Turning the handle on an oven door must turn the latch cam behind it, and this part joins the two; 400 are needed a year. All distances are from the door's outer face: a brass bush of 10 mm bore guides it from 3 mm in front to 16.2 mm behind, the 10 mm thick cam sits from 17 to 27 mm behind on a 10.3 mm hole with flats 7.1 mm apart, and a fixed panel stands 41 mm behind. In front, a moulded handle grips it from 3.5 mm out to the middle of its bar at 36 mm; a hand may pull the handle with 120 N, or push as hard on the bar's end, 42.5 mm off the axis, which is 5.1 N·m, and neither handle nor cam may work loose.

The spindle needs a smooth middle and two ends that cannot slip. Stainless 303 machines freely and does not rust in the bush, so it is turned from bar, and only the flats are milled.

In the bush it measures 9.94 mm, for 0.06 mm of play. The handle's end is 10 mm and needs a knurl to carry the torque into the moulding, where a smooth end would slip. Its straight knurl has 40 teeth, 0.3 mm deep and 0.8 mm apart, cut on the lathe from 5 to 14 mm and from 17 to 36 mm in front of the door's face. Over these 28 mm the teeth bear on 40 × 28 × 0.3 = 336 mm² of plastic with 5,100 / 4.85 = 1,052 N, which is 3.1 MPa and little for a moulded handle. A groove 3 mm wide and 8.5 mm in diameter fills with plastic and holds the handle against a 120 N pull.

At the cam, two flats 7 mm apart carry the 5.1 N·m. Reckoned on the 7 mm circle between them, that is 5,100 / 67 mm³ = 76 MPa in shear. The flats end in steps against which an M6 nut, on a washer and secured with thread lock, clamps the cam. They are 9.5 mm long under a 10 mm cam, so the nut tightens on the cam and not on the spindle's shoulder. The end stops 6 mm short of the panel.

The part in OpenSCAD (millimetres):

```openscad
// Latch spindle, with a straight knurl on the handle's end.

$fn = 96;

CAM_X = 17;
CAM_T = 10;
CAM_FLATS = 7;
SPINDLE_D = 10;
KNURL_TEETH = 40;
KNURL_DEEP = 0.3;

CAM_BACK = -CAM_X - CAM_T;
SPINDLE_FIT = SPINDLE_D - 0.06;
SPINDLE = [
    [4.8, CAM_BACK - 8], [6, CAM_BACK - 7.4], [6, CAM_BACK - 1],
    [4.7, CAM_BACK - 1], [4.7, CAM_BACK + 0.5], [SPINDLE_FIT, CAM_BACK + 0.5],
    [SPINDLE_FIT, 4], [SPINDLE_D, 5], [SPINDLE_D, 14],
    [8.5, 14], [8.5, 17], [SPINDLE_D, 17], [SPINDLE_D, 36]
];

// A solid round z, from [diameter, z] along its outside.
module turned(profile) {
    rotate_extrude()
        polygon(concat(
            [[0, profile[0][1]]],
            [for (p = profile) [p[0] / 2, p[1]]],
            [[0, profile[len(profile) - 1][1]]]
        ));
}

module spindle() {
    difference() {
        turned(SPINDLE);
        for (side = [-1, 1])
            translate([side * (CAM_FLATS + 4) / 2, 0, -CAM_X - CAM_T / 2])
                cube([4, 10, CAM_T], center = true);
        // The knurl's notches run from 5 mm out past the end, and clear the groove's floor.
        for (k = [1 : KNURL_TEETH])
            rotate([0, 0, k * 360 / KNURL_TEETH])
                translate([SPINDLE_D / 2, 0, 5])
                    linear_extrude(height = 32)
                        circle(r = KNURL_DEEP, $fn = 4);
    }
}

spindle();
```
